This block is the spine of a gas flow controller: clean, dry gas at up to 10 bar runs through it 17.25 mm above the base, and 3,000 are needed a year. In mm, with x from the inlet face and y from the centreline, it takes a flow conditioner Ø25.8x31 with rings of 21 bore and an O-ring 26.6 across; a sensor from above at x 68 with plug Ø17.8, collar Ø24x1.5, O-ring 19x1.5, a key 3.8 wide reaching x 83.4 and M3 screws on 23x23; and M3 screws for the inlet plate (33x25), the valve block (52x22) and a bracket at (26, -15.1), (40, -15.1) and (26, 15.4), the last of which also clamps the cover's earth lead and must earth the block. A 103x60 cover matches its plan, with M4 screws on 85x43 and a tongue 100.7x57.7x1 that must squeeze 2 mm foam to 1.3, and M4 machine bolts enter from below on 88.5x43, both patterns centred.

Straight bores, many threads and finish-cut sealing faces suit milling from 6061-T6 bar, anodised afterwards. Anodised all over, the block would miss its earth, as the film insulates the M3 thread at (26, 15.4). That thread is therefore plugged before anodising and stays bare, so the screw that clamps the earth lead meets metal. Height is 34.5 mm, which puts the gas at mid-height.

From the inlet, a 26 mm bore runs 31 mm to a shoulder that stops the conditioner. A 21 mm bore continues to 90 mm and a 12 mm hole leaves at the far end. The inlet mouth opens to 27 mm at 60°, so the 26.6 mm O-ring enters uncut.

The sensor well is stepped. The collar lands on metal 1.5 mm down and the O-ring is squeezed from 1.5 to 1.15 mm, 23 %. A slot 4 mm wide takes the key.

The cover's trench is 2.3 mm deep, so a 1 mm tongue leaves 1.3 mm for the foam. Where it crosses the inlet bore, 1.95 mm of wall remains; at 10 bar that sees 1 × 13 / 1.95 = 7 MPa. The bracket's threads stand beside the bore, clear of the gas.

The part in build123d (millimetres):

```python
"""Sensor block.

The origin is on the base, at mid-length and mid-width; +x runs downstream, so the inlet face is at x = -51.5.
SENSOR_X, BLOCK_X, MAIN_X, FOOT_SCREWS and BOND_SCREW count x from the inlet plate's outer face, 15 mm upstream of the block.
"""

from math import radians, tan
from build123d import *

PITCH = {3: 0.5, 4: 0.7}
POINT, LEAD_IN = 140, 60  # included angles of the drills, and of mouths that an O-ring enters
WIDTH, HEIGHT, EDGE = 60, 34.5, 0.3
PLATE_L = 15
SENSOR_L = 103
AXIS_Z = HEIGHT / 2
BLOCK_X = PLATE_L + SENSOR_L / 2
PLATE_SCREWS = (33, 25)
TIE_SCREWS = (52, 22)
MOUNT_HOLES, MOUNT_DEPTH = (88.5, 43), 12  # M4, from below
THREAD_DEPTH, SHORT_THREAD = 9.5, 7.5
ARROW_L, ARROW_HEAD, ARROW_W, ARROW_LINE, ARROW_DEPTH = 15, 5, 8, 1, 0.2
GROOVE_DEPTH = 1.15
WELL_D = 18
STEP_D = 22.2
RECESS_D = 24.2
COLLAR_T = 1.5
FLANGE_SCREWS = (23, 23)
STACK_BORE = 26
STACK_MOUTH = 27
BORE_D = 21
BORE_L = 90
EXIT_D = 12
SPACER_L = 5
MESH_T = 0.3
CHANNEL_L = 13
DISC_T = 1
LOADER_H = 1.4
STACK = [LOADER_H, SPACER_L, MESH_T, SPACER_L, CHANNEL_L, DISC_T, SPACER_L, MESH_T]
SENSOR_X = 83
KEY_W = 4
KEY_AT = 13.5
TRENCH, ISLAND, TRENCH_R, TRENCH_DEPTH = (SENSOR_L - 2, WIDTH - 2), (SENSOR_L - 8.8, WIDTH - 8.8), 2.5, 2.3  # in the block
CORNER_R = 1
HOUSING_SCREWS = (85, 43)
SCREW_MOUTH = 5
FLUTE_PITCH = 5.8
LAMPS = [(-i * FLUTE_PITCH, -11) for i in range(4)]
BOARD_T = 1.6
MAIN_X = 70
LAMP_UP = 6
MAIN_Y = LAMPS[0][1] - LAMP_UP - BOARD_T
CLINCH_L = 5
BRACKET_Y = MAIN_Y - CLINCH_L
FOOT_L = 44
FOOT_X = -22
FOOT_PITCH = 14
FOOT_HOLE_Y = 8.5
FOOT_SCREWS = [(MAIN_X + FOOT_X + s * FOOT_PITCH / 2, BRACKET_Y + FOOT_HOLE_Y) for s in (-1, 1)]
BOND_SCREW = (FOOT_SCREWS[0][0], BRACKET_Y + FOOT_L - 5)  # all three stand beside the gas bore; mask this thread before anodising: it earths the block
DOWN = (Align.CENTER, Align.CENTER, Align.MAX)


def corners(size):
    return [(sx * size[0] / 2, sy * size[1] / 2) for sx, sy in ((-1, -1), (-1, 1), (1, 1), (1, -1))]


def across(x, way, z=AXIS_Z):
    """A plane square to the flow that faces downstream (1) or upstream (-1)."""
    return Plane((x, 0, z), (0, way, 0), (way, 0, 0))


def tip(d):
    return d / 2 / tan(radians(POINT / 2))


def drilled(d, depth):
    Cylinder(d / 2, depth, align=DOWN, mode=Mode.SUBTRACT)
    with Locations((0, 0, -depth)):
        Cone(0, d / 2, tip(d), align=DOWN, mode=Mode.SUBTRACT)


def tapped(d, depth, core=None):
    Cylinder(d / 2, depth, align=DOWN, mode=Mode.SUBTRACT)
    drilled(d - PITCH[d], core or depth + 3 * PITCH[d])


def sealed_well(depth):
    """A bore with a step for an O-ring and a recess for the collar that squeezes it."""
    for d, deep in ((RECESS_D, COLLAR_T), (STEP_D, COLLAR_T + GROOVE_DEPTH), (WELL_D, depth)):
        Cylinder(d / 2, deep, align=DOWN, mode=Mode.SUBTRACT)


def frame(outside, inside):
    with BuildSketch() as outline:
        RectangleRounded(*outside, TRENCH_R)
        RectangleRounded(*inside, CORNER_R, mode=Mode.SUBTRACT)
    return outline.sketch


def block_outline(length, width):
    with BuildSketch() as outline:
        Rectangle(length, width)
        chamfer(outline.vertices(), EDGE)
    return outline.sketch


def block(length, width, height):
    with BuildPart() as blank:
        extrude(block_outline(length, width), height)
        chamfer(blank.edges().filter_by(Plane.XY), EDGE)
    return blank.part


ARROW = [[(-ARROW_L / 2, 0), (ARROW_L / 2 - ARROW_HEAD, 0)],
         *[[(ARROW_L / 2 - ARROW_HEAD, s * ARROW_W / 2), (ARROW_L / 2, 0)] for s in (-1, 1)]]

with BuildPart() as body:
    add(block(SENSOR_L, WIDTH, HEIGHT))
    with Locations(across(-SENSOR_L / 2, -1)):
        CounterSinkHole(STACK_BORE / 2, STACK_MOUTH / 2, sum(STACK), LEAD_IN)
        drilled(BORE_D, BORE_L)
        Hole(EXIT_D / 2)
        with Locations(corners(PLATE_SCREWS)):
            tapped(3, THREAD_DEPTH)
    with Locations(across(SENSOR_L / 2, 1)), Locations(corners(TIE_SCREWS)):
        tapped(3, THREAD_DEPTH)
    with Locations((0, 0, HEIGHT)):
        with Locations(corners(HOUSING_SCREWS)):
            tapped(4, THREAD_DEPTH)
            Cone(0, SCREW_MOUTH / 2, SCREW_MOUTH / 2, align=DOWN, mode=Mode.SUBTRACT)
        with Locations((-BLOCK_X, 0)), Locations(*FOOT_SCREWS, BOND_SCREW):
            tapped(3, SHORT_THREAD)
        with Locations((SENSOR_X - BLOCK_X, 0)):
            sealed_well(AXIS_Z)
            with Locations(corners(FLANGE_SCREWS)):
                tapped(3, SHORT_THREAD)
    with BuildSketch(Plane.XY.offset(HEIGHT)), Locations((SENSOR_X - BLOCK_X + KEY_AT / 2, 0)):
        SlotCenterToCenter(KEY_AT, KEY_W)
    extrude(amount=-COLLAR_T, mode=Mode.SUBTRACT)
    with BuildSketch(Plane.XY.offset(HEIGHT)):
        add(frame(TRENCH, ISLAND))
    extrude(amount=-TRENCH_DEPTH, mode=Mode.SUBTRACT)
    with Locations(Rot(180, 0, 0)), Locations(corners(MOUNT_HOLES)):
        tapped(4, MOUNT_DEPTH)
    with BuildSketch(Plane((0, -WIDTH / 2, AXIS_Z), (1, 0, 0), (0, -1, 0))):
        for start, end in ARROW:
            SlotCenterPoint((Vector(start) + Vector(end)) / 2, end, ARROW_LINE)
    extrude(amount=-ARROW_DEPTH, mode=Mode.SUBTRACT)

result = body.part
```
